Diesel for a pumping vehicle is carried in a welded aluminium tank, open at the top. This part closes it.

Datum: the tank's centre, x across its width, y along its length.
- Tank: 285 x 770 mm outside, with 3 mm walls.
- Two threaded necks are welded in at (-80, ±335), one for the filling hose and one for the level sensor. Each has a 68 mm spigot under a 76 mm shoulder.
- A threaded port for the fuel cock is welded in at (60, 355), with a 30 mm spigot under a 40 mm shoulder.
- An air duct passes close above the middle, over y = ±265. Nothing may stand up there.
- Fuel sloshes, and on a side slope presses on the closure with about 1.6 kPa.
- It must stay tight for life. 60 a year.

Tightness for life means a welded lid without a gasket, so it is the tank's own metal: 3 mm aluminium sheet, laser-cut and left flat.

It measures 293 x 778 mm and so overhangs the walls by 4 mm all round. That ledge takes a fillet weld from outside, and covers small errors in the folded tank. The corners have a radius of 6 mm.

The holes are 68.3 and 30.3 mm, 0.3 over the spigots, so the fittings centre themselves and are welded round their shoulders. All three lie beyond y = ±265, and the middle stays bare under the duct.

Flat sheet is stiff enough: 0.0016 MPa x 279² / 8 over 3² / 6 gives 10 MPa between the walls.

The part in build123d (millimetres):

```python
"""Fuel tank lid."""

from build123d import *

def grid(xs, ys):
    return [(x, y) for x in xs for y in ys]


def both(half, middle=0):
    return (middle - half, middle + half)


TANK_L = 770
TANK_W = 285
TANK_T = 3
NECKS = grid([-80], both(335))
NECK_D = 76
FUEL_TAPS = [(60, 355)]
PORT_D = 40


def panel_of(w, h, r, plane=Plane.XY, middle=(0, 0)):
    """A rectangle with round corners."""
    with BuildSketch(plane) as sketch:
        with Locations(middle):
            RectangleRounded(w, h, r)
    return sketch.sketch


def discs(plane, points, d):
    with BuildSketch(plane) as sketch:
        with Locations(*points):
            Circle(d / 2)
    return sketch.sketch


def cut(sketch, depth):
    """Cuts a sketch into the piece, against its normal."""
    extrude(sketch, amount=-depth, mode=Mode.SUBTRACT)


def drill(plane, points, d, depth):
    cut(discs(plane, points, d), depth)


taps = FUEL_TAPS

with BuildPart() as lid:
    extrude(panel_of(TANK_W + 8, TANK_L + 8, 6), amount=-TANK_T)
    drill(Plane.XY, NECKS, NECK_D - 7.7, TANK_T)
    drill(Plane.XY, taps, PORT_D - 9.7, TANK_T)

result = lid.part
```
